Control wires of 1.5 to 2.5 mm², up to 1.8 mm thick, are held in a contactor's small terminals by an M4 screw with an 8 mm head, and this part spreads the head's pressure over them. The terminal's floor is flat for 4.3 mm to each side of the screw's centre, and upright ears, 9.6 mm long, stand with their inner faces 5.5 mm to each side. The part must not turn with the screw; each contactor has ten, which makes 120,000 a year, used in dry cabinets.

A loose washer would turn with the screw and push the wire out, so the plate is rectangular: 8.4 x 9 mm. Its diagonal is about 12 mm, more than the 11 mm between the ears, so they stop it from turning.

The 8.4 mm width stays on the flat part of the floor, clear of the bends. Beside the screw's hole, (8.4 - 4.2)/2 = 2.1 mm of plate covers a 1.8 mm wire on either side.

Steel DC01, 1 mm thick, carries no current of its own and costs less than brass. At 120,000 a year a compound die cuts outline and 4.2 mm hole in one stroke. Tumbling takes off the burrs that could cut strands, and zinc prevents rust. The corners have a 0.5 mm radius.

The model, in CadQuery:

```python
"""Clamp plate."""

import cadquery as cq

t = 1

result = (
    cq.Workplane("XY")
    .rect(8.4, 9)
    .extrude(t)
    .edges("|Z")
    .fillet(0.5)
    .faces(">Z")
    .workplane(origin=(0, 0, t))
    .hole(4.2)
)
```
